Two of these, face to face, cut the nail in a baby nail clipper and spring open again. Y is measured forward from the rivet's axis, Z outward from the plane where the pair meet.

- Rivet, 2 mm, at Y 0; handle peg, 2.4 mm, at Y 4.3; swivelling post, 3 mm, at Y 42.
- Handle bed: 9.2 mm wide and 1.3 mm deep, from Y -4.1 to 8, then opening to 1.8 mm deep at Y 9.
- Round the post the outer face sits flat at Z 3.2 at rest. It takes a 5 mm post head, or cams 2 to 3.3 mm behind the post's axis.
- The mechanism can draw each head in by 0.6 mm. The edges must meet by then.
- At rest each jaw pushes outward with at least 30 N at the post.
- Cut: 100 N at the edges, 175 N at the post.
- Cuts a 7 mm nail to a rounded shape.
- Damp use. 400,000 a year.

One strip can be both spring and blade if it is hard enough, so I take 420 stainless, 1.2 mm thick, stamped in a progressive die and hardened to about 52 HRC. The leaf rises from a heel at Y 9, 33 mm behind the post, where its stiffness is 21.6 N/mm. Before assembly the heel is set 3.5 degrees further out than drawn, which gives about 44 N at rest.

In the cut the heel carries 175 x 33 - 100 x 37.6 = 2,015 N·mm, or 930 MPa. Hardened steel bears that.

The lip turns in along a 20 mm concave arc to an edge 8.6 mm wide, with a 40 degree wedge. Each edge rests 0.6 mm from the middle plane, and 0.54 mm of travel at the post shuts it. The head tilts as the leaf bends, so the land is ground at 2 degrees to butt flat. The long outer edges are rounded to 0.3 mm for the fingers.

CAD program (CadQuery, mm):

```python
"""Jaw. Y runs forward from the handle's rear end, so the rivet's axis, Y 0 in the brief, is at Y 41 here. Z is as in the brief."""

from math import atan2, cos, degrees, radians, sin, tan
import cadquery as cq

JAW_W, JAW_R, POST_Y = 9, 0.3, 83
EDGE_Y, EDGE_R, EDGE_W, LIP_L = 87.6, 20, 8.4, 2.1
JAW_T, HEAD_Z = 1.2, 3.2  # strip, and outer face of the head
LIP_R, WEDGE, LAND = 1.8, 40, 0.05  # the lip's bend, its wedge, and the flat on which the edges butt
NOSE_IN = 2  # degrees that each head has turned in when the edges meet
HEEL_Y, KNEE_Y, LEAF_R = 50, 77, 4  # the leaf's two bends
TAIL_Y, TAIL_R, RIVET_Y, PEG_Y = 37, 1.5, 41, 45.3
RIVET_HOLE, PEG_HOLE, POST_HOLE = 2.05, 2.6, 3.15  # the rivet swells to fill its holes as it is set
RISE = HEAD_Z - JAW_T
LIP_ANGLE = 90 - NOSE_IN - WEDGE
EDGE_Z = RISE - (LIP_L - LAND - LIP_R * tan(radians(LIP_ANGLE / 2))) * tan(radians(LIP_ANGLE))
EDGE_AXIS = (0, EDGE_Y + EDGE_R, 0)  # upright through this point
BITE = cq.Plane(
    origin=(0, EDGE_Y, EDGE_Z),
    xDir=(1, 0, 0),
    normal=(0, -sin(radians(NOSE_IN)), cos(radians(NOSE_IN))),
)  # lies in the middle plane when the jaws are shut


def jaw_form(lip):
    """The strip as pressed: flat tail, rising leaf, flat head, and a concave lip of that length."""
    mid = JAW_T / 2
    slope = degrees(atan2(RISE, KNEE_Y - HEEL_Y))
    setback = (LEAF_R + mid) * tan(radians(slope / 2))  # from each corner of the middle line to its bend
    outer_r = LEAF_R + JAW_T

    def heel(radius, angle):
        a = radians(angle)
        return (HEEL_Y - setback + radius * sin(a), JAW_T + LEAF_R - radius * cos(a))

    def knee(radius, angle):
        a = radians(angle)
        return (KNEE_Y + setback - radius * sin(a), RISE - LEAF_R + radius * cos(a))

    strip = (
        cq.Workplane("YZ", origin=(-JAW_W / 2, 0, 0))
        .moveTo(TAIL_Y, 0)
        .lineTo(*heel(outer_r, 0))
        .threePointArc(heel(outer_r, slope / 2), heel(outer_r, slope))
        .lineTo(*knee(LEAF_R, slope))
        .threePointArc(knee(LEAF_R, slope / 2), knee(LEAF_R, 0))
        .lineTo(EDGE_Y, RISE)
        .lineTo(EDGE_Y, HEAD_Z)
        .lineTo(*knee(outer_r, 0))
        .threePointArc(knee(outer_r, slope / 2), knee(outer_r, slope))
        .lineTo(*heel(LEAF_R, slope))
        .threePointArc(heel(LEAF_R, slope / 2), heel(LEAF_R, 0))
        .lineTo(TAIL_Y, JAW_T)
        .close()
        .extrude(JAW_W)
    )
    strip = strip.cut(cq.Workplane(origin=EDGE_AXIS).circle(EDGE_R + LIP_L).extrude(2 * HEAD_Z))

    def bend(radius, angle):
        a = radians(angle)
        return (-EDGE_R - LIP_L + radius * sin(a), RISE - LIP_R + radius * cos(a))

    ring = (
        cq.Workplane("XZ", origin=EDGE_AXIS)
        .moveTo(*bend(LIP_R + JAW_T, 0))
        .threePointArc(bend(LIP_R + JAW_T, LIP_ANGLE / 2), bend(LIP_R + JAW_T, LIP_ANGLE))
        .polarLine(lip, -LIP_ANGLE)
        .polarLine(JAW_T, -90 - LIP_ANGLE)
        .lineTo(*bend(LIP_R, LIP_ANGLE))
        .threePointArc(bend(LIP_R, LIP_ANGLE / 2), bend(LIP_R, 0))
        .close()
        .revolve(180, (0, 0, 0), (0, 1, 0))
    )
    ring = ring.intersect(cq.Workplane().box(JAW_W, 2 * (EDGE_Y + EDGE_R), 2 * EDGE_R))
    return strip.union(ring)


jaw = jaw_form(LIP_L)

# Its long outer edges are rounded in the barrel
jaw = (
    jaw.faces()
    .filter(lambda face: face.normalAt().z > 0.5)
    .edges()
    .filter(lambda edge: abs(edge.Center().x) > JAW_W / 2 - 0.01)
    .fillet(JAW_R)
)

# The lip narrows toward the edge
side = [(JAW_W / 2, TAIL_Y), (JAW_W / 2, EDGE_Y - LIP_L / 2), (EDGE_W / 2, EDGE_Y + LIP_L / 2)]
plan = (
    cq.Workplane()
    .polyline(side + [(-x, y) for x, y in side[::-1]])
    .close()
    .extrude(2 * HEAD_Z)
    .edges("|Z")
    .edges("<Y")
    .fillet(TAIL_R)
)
jaw = jaw.intersect(plan)

# The riveted pair is ground shut: both lands in one plane, and both faces on one cylinder square to it
jaw = jaw.cut(cq.Workplane(BITE).rect(2 * JAW_W, 2 * JAW_W).extrude(-HEAD_Z))
jaw = jaw.cut(
    cq.Workplane(BITE)
    .workplane(offset=-HEAD_Z)
    .center(0, EDGE_R)
    .circle(EDGE_R)
    .extrude(3 * HEAD_Z)
)

for y, d in ((RIVET_Y, RIVET_HOLE), (PEG_Y, PEG_HOLE), (POST_Y, POST_HOLE)):
    jaw = jaw.cut(cq.Workplane(origin=(0, y, -HEAD_Z)).circle(d / 2).extrude(3 * HEAD_Z))

result = jaw
```
